In a pressure washer's housing, this part separates the wet air intake from the motor's warm exhaust, keeps spray out of the fan and steadies the motor's tail (about 15 N). Datum: motor axis; x towards the intake, y back, z up, in mm.

- Housing section to close at x = 0, as y/z corners with clearance taken off: −134/8.5, −134/−12.5, −122/−12.5, −87.5/−91.5, −16.5/−91.5, −11/−83, 11/−83, 16.5/−91.5, 79/−91.5, 81.5/−12.5, 101/−12.5, 101/8.5, 79.5/8.5, 51/26, 30/83, 6/118, −57/118, −84/100.8, −92.7/93, −124.8/8.5.
- Floor guides at y = ±42 leave a gap from x = −0.3 to 2.8.
- Fan cup: radius 44.4 at x = 0, 44.2 at x = 11.6; end face at x = 15.8. Its 40 mm eye has a rim up to x = 18.5.
- Intake slots: in the wall at x = 36.
- Flame-retardant; 100,000 a year.

One moulding does all three jobs: a 2.5 mm partition in flame-retardant PP, which drops into the 3.1 mm floor guides and is held by the housing round it.

A round opening fits over the fan cup with about 0.2 mm all round. Its edge and six ribs carry the motor's tail.

The ribs also hold an 86 mm baffle in front of the eye. Spray that flies straight in from the slots hits the baffle or the partition, while air turns round the baffle's edge. The baffle is slightly smaller than the 89 mm opening, so two mould halves can form the air windows between the ribs without a slide.

The baffle's inner face is 7.5 mm from the eye's rim. That leaves π x 40 x 7.5 = 940 mm², three quarters of the eye's own area. I accept that loss of draught to keep the baffle clear of the intake wall.

The model, in FreeCAD:

```python
"""Air deflector. A partition that carries the motor's tail and parts the vent's wet room from the rest; its baffle stands between the slots and the fan's eye.
Drawn lying flat: x, y and z here are the brief's y, z and x, from the same origin."""

import math

import FreeCAD as App
import Part
from FreeCAD import Vector

WALL = 2.5  # of the mouldings
FLOOR = -94
BAFFLE_AT = 26
BAFFLE_R = 43

Z = Vector(0, 0, 1)

room_profile = [(0, -1), (44.6, -1), (44.4, 11.6), (BAFFLE_R + 0.2, 12.6), (BAFFLE_R, BAFFLE_AT - 3), (BAFFLE_R - 2, BAFFLE_AT - 3), (BAFFLE_R - 2.1, BAFFLE_AT), (0, BAFFLE_AT)]
room_wire = Part.makePolygon([Vector(x, 0, z) for x, z in room_profile + room_profile[:1]])
deflector_room = Part.Face(room_wire).revolve(Vector(0, 0, 0), Z, 360)

floor = FLOOR + WALL
outline = [(-134, 8.5), (-134, -12.5), (-122, -12.5), (-87.5, floor), (-16.5, floor), (-11, -83), (11, -83), (16.5, floor), (79, floor), (81.5, -12.5), (101, -12.5),
           (101, 8.5), (79.5, 8.5), (51, 26), (30, 83), (6, 118), (-57, 118), (-84, 100.8), (-92.7, 93), (-124.8, 8.5)]


def drafted_plate(points, radius, height, draft):
    """A plate with rounded corners, its sides leaning in by draft degrees; points run counterclockwise."""
    points = [Vector(x, y, 0) for x, y in points]
    inset = height * math.tan(math.radians(draft))
    faces = []
    bottom_arcs = []
    top_arcs = []
    for i, corner in enumerate(points):
        to_previous = (points[i - 1] - corner).normalize()
        to_next = (points[(i + 1) % len(points)] - corner).normalize()
        half = to_previous.getAngle(to_next) / 2
        center = corner + (to_previous + to_next).normalize() * (radius / math.sin(half))
        reach = radius / math.tan(half)
        middle = center + (corner - center).normalize() * radius
        bottom = [corner + to_previous * reach, middle, corner + to_next * reach]

        # outer corners tighten towards the top, inner ones widen
        turn = 1 if to_next.cross(to_previous).z > 0 else -1
        scale = (radius - turn * inset) / radius
        top = [center + (p - center) * scale + Z * height for p in bottom]

        slant = Part.LineSegment(bottom[0], top[0]).toShape()
        faces.append(slant.revolve(center, Z * turn, 180 - 2 * math.degrees(half)))
        bottom_arcs.append(bottom)
        top_arcs.append(top)

    for i in range(len(points)):
        j = (i + 1) % len(points)
        a, b = bottom_arcs[i][2], bottom_arcs[j][0]
        c, d = top_arcs[j][0], top_arcs[i][2]
        faces.append(Part.Face(Part.makePolygon([a, b, c, d, a])))

    for arcs in (bottom_arcs, top_arcs):
        edges = []
        for i, arc in enumerate(arcs):
            edges.append(Part.Arc(*arc).toShape())
            edges.append(Part.LineSegment(arc[2], arcs[(i + 1) % len(arcs)][0]).toShape())
        faces.append(Part.Face(Part.Wire(edges)))

    return Part.Solid(Part.Shell(faces))


plate = drafted_plate(outline, 2, WALL, 1)

baffle = Part.makeCone(BAFFLE_R, BAFFLE_R - (WALL + 3) * math.tan(math.radians(1)), WALL + 3, Vector(0, 0, BAFFLE_AT - 3))

# the wedge narrows along y, so it is stood up afterwards
rib_inset = (BAFFLE_AT + WALL - 1) * math.tan(math.radians(0.6))
rib_in = BAFFLE_R + 2 - 9 / 2
rib_out = BAFFLE_R + 2 + 9 / 2
rib = Part.makeWedge(
    rib_in, 1, -2.6 / 2, -2.6 / 2 + rib_inset, rib_in + rib_inset,
    rib_out, BAFFLE_AT + WALL, 2.6 / 2, 2.6 / 2 - rib_inset, rib_out - rib_inset,
).rotated(Vector(0, 0, 0), Vector(1, 0, 0), 90)
ribs = [rib.rotated(Vector(0, 0, 0), Z, i * 60) for i in range(6)]

deflector = plate.multiFuse(ribs + [baffle]).cut(deflector_room).removeSplitter()

result = deflector
Part.show(result)
```
